- The lower half of a model ship's deckhouse, which sits on three legs. It must be watertight and give at least 2.5 l of buoyancy if dipped.
- Datum: keel level and the legs' centre line; aft is positive.
- Legs: 16 mm, at (0, -49.1) and (±42.5, 24.5), tops at 72 mm. The front one ends in a 19 mm collar and must fit only its own place.
- A 2 mm flange lies on the leg tops; its corners have 12 mm radii about the leg axes.
- 3 mm floor boards lie at 74 and 175 mm. The upper one ends 3.5 mm inside the outline.
- A 16 x 4 mm hinge bar crosses at 58 mm aft, its top at 175 mm.
- The upper half joins at 181 mm, on corners (±12, -104), (±61, -65), (±85, 40), (±62, 120). The ship's V bottom and stepped stern must show.
- Loads: 140 N lift from an eye on the upper half, 110 mm aft, to the legs, partly through the upper board; about 20 N fore and aft from the bar at either side.
- One a year.

This piece joins thin walls to sleeves, ledges and seats in one watertight body, and only one is needed. Sintered PA12 builds all of it without a mould; paint seals the surface.

The skin is 1.4 mm. Above the stern step the plan is about 30,000 mm² over 67 mm, 2.0 l by itself, and the V-bottomed part below brings the total past 3 l.

Sleeves rise from the hull's bottom to the leg tops, so water round the legs stays outside. Two have 17 mm bores and the front one 20 mm, which makes the 19 mm collar the key. Each ends in a seat for the flange, with a fence that leaves 0.3 mm round its corner. The lifting eye pulls 110 mm aft, behind all the legs. So the rear seats push the flange up with about 150 N each, and webs lead the pull from the walls to the rear sleeves; the front seat pulls the flange down by its glue, with about 160 N. That is 1.2 MPa on 138 mm², which epoxy bears, even before the upper board takes its share.

The upper board's ledge is 2.4 mm thick, since it shares that load; the lower one is 1.4 mm. Pads 15 mm deep centre the upper board within 0.3 mm and thicken the wall at the bar's slots. A 4 mm drain opens at the keel; a rubber bung closes it when the model is afloat.

The model, in CadQuery:

```python
"""Lower shell. Watertight, for 3 l of reserve buoyancy. Sleeves take the legs; ledges take the floor boards, and pads centre the upper one.

Heights count from the model's foot, so the keel lies at z = 1608; x and y count from the legs' centre line, with aft at +y.

Each sleeve ends in a seat on which the flange is bonded, with a fence round the flange's corner that centres it on the sleeves."""

import math
import cadquery as cq

PRINT_PLAY = 0.3
LEAD_IN = 0.3
LEG_D = 16
LEG_PITCH = 85
LEG_ANGLES = (-90, 30, 150)
LEG_RADIUS = LEG_PITCH / math.sqrt(3)
LEG_TOP = 1680  # inside the deckhouse
KEY_D = 19
KEEL_Z = 1608
STEP_Z = 1722
KNUCKLE_Z = 1789
DEADRISE = 37
STEM, CHINE, BEAM, TRANSOM = (12, -104), (61, -65), (85, 40), (62, 120)
STEP_Y = 4
HEEL = (52, 48)  # stern corner of the lower body
OUTLINE = (STEM, CHINE, BEAM, TRANSOM)
LOWER_OUTLINE = (STEM, CHINE, (CHINE[0] + (BEAM[0] - CHINE[0]) * (STEP_Y - CHINE[1]) / (BEAM[1] - CHINE[1]), STEP_Y), HEEL)
SKIN = 1.4
LEDGE = 7.5
LEDGE_T = 1.4
SLOT_PAD = 15
SLOT_PLAY = 0.2  # over and under the hinge bar, filled with epoxy
SHELF_LEDGE_T = 2.4  # shares the load when the model is lifted
SLEEVE_PLAY, SLEEVE_WALL, DRAIN_D, DRAIN_Y = 0.5, 1.5, 4, -92
SLEEVE_BORES = [d + 2 * SLEEVE_PLAY for d in (KEY_D, LEG_D, LEG_D)]
FLANGE_T = 2
FLANGE_EDGE = 12
FLANGE_SEAT_R = FLANGE_EDGE + PRINT_PLAY + SLEEVE_WALL
FORMER_INSET = 3.5
END_PAD = 12
FLOOR_Z = LEG_TOP + FLANGE_T
HINGE_X = 88
HINGE_Y = 58
BRACKET_T = 4
BRACKET_WIDTH = 16
PAD_WIDTH = 24
MIDDLE_Z = 1783  # the upper floor board lies on the hinge bar here


def polar(radius, degrees):
    return (radius * math.cos(math.radians(degrees)), radius * math.sin(math.radians(degrees)))


LEGS = [polar(LEG_RADIUS, a) for a in LEG_ANGLES]


def level(z):
    """A horizontal workplane at height z."""
    return cq.Workplane("XY", origin=(0, 0, z))


def plan(workplane, half, inset=0.0):
    """The whole outline from its right half, drawn in by inset."""
    outline = workplane.polyline([*half, *((-x, y) for x, y in reversed(half))]).close()
    return outline.offset2D(-inset, "intersection") if inset else outline


def band(half, z, outer, inner, thickness):
    """A strip round the outline, down from height z, between two insets."""
    return plan(level(z), half, outer).extrude(-thickness).cut(plan(level(z), half, inner).extrude(-thickness))


def lower_form(inset):
    """Upright facets over a V bottom with a flat keel; the stern overhangs above the step."""
    keel = STEM[0] - inset * math.tan(math.radians(DEADRISE / 2))
    run, rise = polar(KNUCKLE_Z - KEEL_Z, DEADRISE)
    lower = plan(level(KEEL_Z), LOWER_OUTLINE, inset).extrude(STEP_Z + inset - KEEL_Z)
    upper = plan(level(STEP_Z + inset), OUTLINE, inset).extrude(KNUCKLE_Z - STEP_Z - inset)
    section = plan(
        cq.Workplane("XZ"),
        [(keel, KEEL_Z + inset), (keel + run, KEEL_Z + inset + rise), (keel + run, KNUCKLE_Z)],
    ).extrude(2 * TRANSOM[1], both=True)
    return lower.union(upper).intersect(section)


def pad_strips():
    """Where the walls have pads that centre the upper floor board: at the hinge bar's slots, at the stem and at the transom."""
    return (
        level(KNUCKLE_Z)
        .moveTo(0, HINGE_Y)
        .rect(2 * HINGE_X, PAD_WIDTH)
        .extrude(-SLOT_PAD)
        .moveTo(0, 0)
        .rect(END_PAD, 2 * TRANSOM[1])
        .extrude(-SLOT_PAD)
    )


part = lower_form(0).cut(lower_form(SKIN))
part = part.union(band(LOWER_OUTLINE, FLOOR_Z, SKIN / 2, LEDGE, LEDGE_T))
part = part.union(band(OUTLINE, MIDDLE_Z, SKIN / 2, LEDGE, SHELF_LEDGE_T))

pads = band(OUTLINE, KNUCKLE_Z, SKIN / 2, FORMER_INSET - PRINT_PLAY, SLOT_PAD).intersect(pad_strips())
lead_in = cq.Solid.makeLoft(
    [
        plan(level(KNUCKLE_Z - 2 * LEAD_IN + lead), OUTLINE, FORMER_INSET - PRINT_PLAY - lead).val()
        for lead in (0, 2 * LEAD_IN)
    ],
    True,
)
part = part.union(pads).cut(cq.Workplane(obj=lead_in))

sleeves = level(KEEL_Z)
for leg, bore in zip(LEGS, SLEEVE_BORES):
    sleeves = sleeves.moveTo(*leg).circle(bore / 2 + SLEEVE_WALL).extrude(LEG_TOP - KEEL_Z)
for angle in LEG_ANGLES[1:]:  # webs lead the lifting eye's pull from the walls to the rear sleeves
    web = (
        level(KEEL_Z)
        .transformed(rotate=(0, 0, angle))
        .moveTo(1.5 * LEG_RADIUS, 0)
        .rect(LEG_RADIUS, SLEEVE_WALL)
        .extrude(LEG_TOP - KEEL_Z)
    )
    sleeves = sleeves.union(web)
part = part.union(sleeves.intersect(lower_form(SKIN / 2)))

seats = level(LEG_TOP).pushPoints(LEGS).circle(FLANGE_SEAT_R).extrude(-LEDGE_T)
flange = (
    level(LEG_TOP)
    .transformed(rotate=(0, 0, LEG_ANGLES[0] + 180))
    .polygon(len(LEGS), 2 * (LEG_RADIUS + FLANGE_EDGE / 2) / math.cos(math.pi / len(LEGS)))
    .extrude(FLANGE_T)
)
fences = level(LEG_TOP).pushPoints(LEGS).circle(FLANGE_SEAT_R).extrude(FLANGE_T).cut(flange)
part = part.union(seats).union(fences)
part = part.cut(level(LEG_TOP).pushPoints(LEGS).circle(FLANGE_EDGE + PRINT_PLAY).extrude(FLANGE_T))
for x, y in LEGS:
    part = part.cut(
        cq.Workplane(
            obj=cq.Solid.makeCone(
                FLANGE_EDGE + PRINT_PLAY,
                FLANGE_EDGE + PRINT_PLAY + 2 * LEAD_IN,
                2 * LEAD_IN,
                pnt=cq.Vector(x, y, FLOOR_Z - 2 * LEAD_IN),
            )
        )
    )

for leg, bore in zip(LEGS, SLEEVE_BORES):
    part = part.cut(level(KEEL_Z).moveTo(*leg).circle(bore / 2).extrude(LEG_TOP - KEEL_Z))
part = part.cut(
    cq.Workplane(
        obj=cq.Solid.makeCone(
            SLEEVE_BORES[0] / 2 + 2 * LEAD_IN,
            SLEEVE_BORES[0] / 2,
            2 * LEAD_IN,
            pnt=cq.Vector(*LEGS[0], KEEL_Z),
        )
    )
)
part = part.cut(level(KEEL_Z).moveTo(0, DRAIN_Y).circle(DRAIN_D / 2).extrude(SKIN))

bracket_slots = (
    cq.Workplane("YZ")
    .moveTo(HINGE_Y, MIDDLE_Z - BRACKET_T / 2)
    .rect(BRACKET_WIDTH + 2 * PRINT_PLAY, BRACKET_T + 2 * SLOT_PLAY)
    .extrude(HINGE_X, both=True)
)
result = part.cut(bracket_slots)
```
